The wheel of a hand pipe cutter is rolled round copper, brass and thin stainless tube and pressed in a little deeper at each turn.

- It runs on a drawn-cup needle bearing, 10 mm outside and 9 mm wide, which must stay fixed in the wheel.
- It turns in a fork with a 9.55 mm gap. The fork's root is 7.1 mm from the axis, with a central groove that reaches 10.6 mm and is 2 mm wide at its bottom.
- The fork's front corners lie 6.7 mm from the axis.
- Tube wall up to 2 mm, to be parted completely with at least 0.5 mm to spare.
- Radial force up to 1,000 N.
- Each tool carries two, so 100,000 are needed a year.

Depth of cut sets the diameter. The hub needs 13 mm to leave 1.5 mm of steel round the bearing, and a 20 mm rim then stands 3.5 mm above it, enough for a 2 mm wall. It also turns free in the fork's groove.

The edge has to stay sharp under 1,000 N, so the wheel is bearing steel 100Cr6. It is turned from bar with a blunt rim, since a finished edge could be damaged in hardening. Bore, faces and edge are ground afterwards, and the wheel is blackened.

The edge angle is 40 degrees. At 2 mm depth it opens a groove 2 x 2 x tan 20° = 1.5 mm wide; a 60-degree edge would have to displace 2.3 mm. The bore is 9.98 mm, so the bearing presses in. The hub is 9.4 mm wide: it covers the bearing's ends and keeps 0.15 mm of side play in the fork.

CAD program (CadQuery, mm):

```python
"""Cutting wheel."""

import math
import cadquery as cq

PRESS = 0.02  # by which the bore is tight on the bearing's drawn cup
WHEEL_D, HUB_D = 20, 13
HUB_W = 9.4
HUB_EDGE = 0.3
WHEEL_BORE = 10 - PRESS
EDGE_ANGLE = 40


def tan(degrees):
    return math.tan(math.radians(degrees))


root = (WHEEL_D - HUB_D) / 2 * tan(EDGE_ANGLE / 2)
half = [(HUB_D / 2, root), (HUB_D / 2, HUB_W / 2 - HUB_EDGE), (HUB_D / 2 - HUB_EDGE, HUB_W / 2), (WHEEL_BORE / 2, HUB_W / 2)]
wheel = (
    cq.Workplane("XZ")
    .polyline([(WHEEL_D / 2, 0), *half, *[(r, -z) for r, z in reversed(half)]])
    .close()
    .revolve(360, (0, 0, 0), (0, 1, 0))
)

result = wheel
```
